A hand-driven shaft runs through a fixed brass sleeve and needs a bearing at each end. Zero is the sleeve's end face, positive outward. The sleeve is 17 mm outside, with a bore of 13.25 at the end.

The shaft's journal is nitrided steel, 9.46 across, and its shoulder of 10.5 faces the bearing at -8.1. The bearing should hold the shaft to about 0.1 mm of end play on each side.

A knob hub turns on the sleeve's outside. The bearing must also keep it on: a brake spring pushes the hub outward with up to 82 N, through an acetal washer 19.8 across whose outer face is level with zero. The washer lies in a recess of 20 in the hub. The hub's face is at +1.5, and a gear turns just beyond.

The worst radial load is 385 N, from a hand forcing the stop. Motion is slow. It must come out for service. Yearly need: 1,200.

One turned piece does both jobs. Its body is threaded M14 x 0.75, which suits the 13.25 bore, and is 8 long, so it ends 0.1 short of the shaft's shoulder. A flange tightens on the sleeve's end and so fixes that gap.

The flange is 19.6 across, so that the hub's 20 recess turns free round it, and covers the washer to within 0.1 of its edge. It is 1.4 thick and stays 0.1 below the hub's face, clear of the gear.

The bore is 9.5, giving 0.04 of play on the journal. Over the 9.0 between its lead-ins, 385 N makes 385/(9.5 x 9.0) = 4.5 MPa, little for brass on hard steel at hand speed. A needle bearing could carry the shaft, but not keep the hub on. Thread, shoulder and bore are cut in one chucking, so the bore stands square to the flange. Two 1.5 mm holes take a pin spanner, as the flange has no room for flats.

The model, in FreeCAD:

```python
"""Sleeve bush. Bearing of the shaft; its flange keeps the knob hub on the sleeve"""

import FreeCAD as App
import Part
from FreeCAD import Vector

Z = Vector(0, 0, 1)
SIDES = (-1, 1)


def pairs(*points):
    """Each point at -y and at +y."""
    return [(x, side * y, z) for x, y, z in points for side in SIDES]


FINE_PITCH = 0.75
BUSH_THREAD = 14
BUSH_L = 8
BUSH_FLANGE = 1.4
BUSH_BORE = 9.5
BUSH_PIN_HOLES = pairs((0, 7.5, BUSH_FLANGE))
BUSH_PIN_D = 1.5


def turned(profile):
    """Revolves (r, z) points about z."""
    points = [Vector(r, 0, z) for r, z in profile]
    face = Part.Face(Part.makePolygon(points + points[:1]))
    return face.revolve(Vector(0, 0, 0), Z, 360)


def drilled(shape, places, along, d, depth):
    return shape.cut([Part.makeCylinder(d / 2, depth, Vector(*p), along) for p in places])


def threaded_end(d, pitch, tip, shoulder):
    """The profile of an outside thread, from its chamfered tip to the relief at its shoulder."""
    way, root = (1 if shoulder > tip else -1), d / 2 - 0.7 * pitch
    relief = shoulder - way * 2 * pitch
    return [(root, tip), (d / 2, tip + way * 0.7 * pitch), (d / 2, relief), (root, relief), (root, shoulder)]


def bored(shape, d, z0, z1, lead):
    """A through bore with a lead-in at both mouths."""
    return shape.cut(turned([(0, z0), (d / 2 + lead, z0), (d / 2, z0 + lead), (d / 2, z1 - lead), (d / 2 + lead, z1), (0, z1)]))


part = turned([(0, -BUSH_L), *threaded_end(BUSH_THREAD, FINE_PITCH, -BUSH_L, 0), (9.8, 0), (9.8, BUSH_FLANGE), (0, BUSH_FLANGE)])
part = bored(part, BUSH_BORE, -BUSH_L, BUSH_FLANGE, 0.2)
part = drilled(part, BUSH_PIN_HOLES, -Z, BUSH_PIN_D, BUSH_FLANGE)

result = part.removeSplitter()
Part.show(result)
```
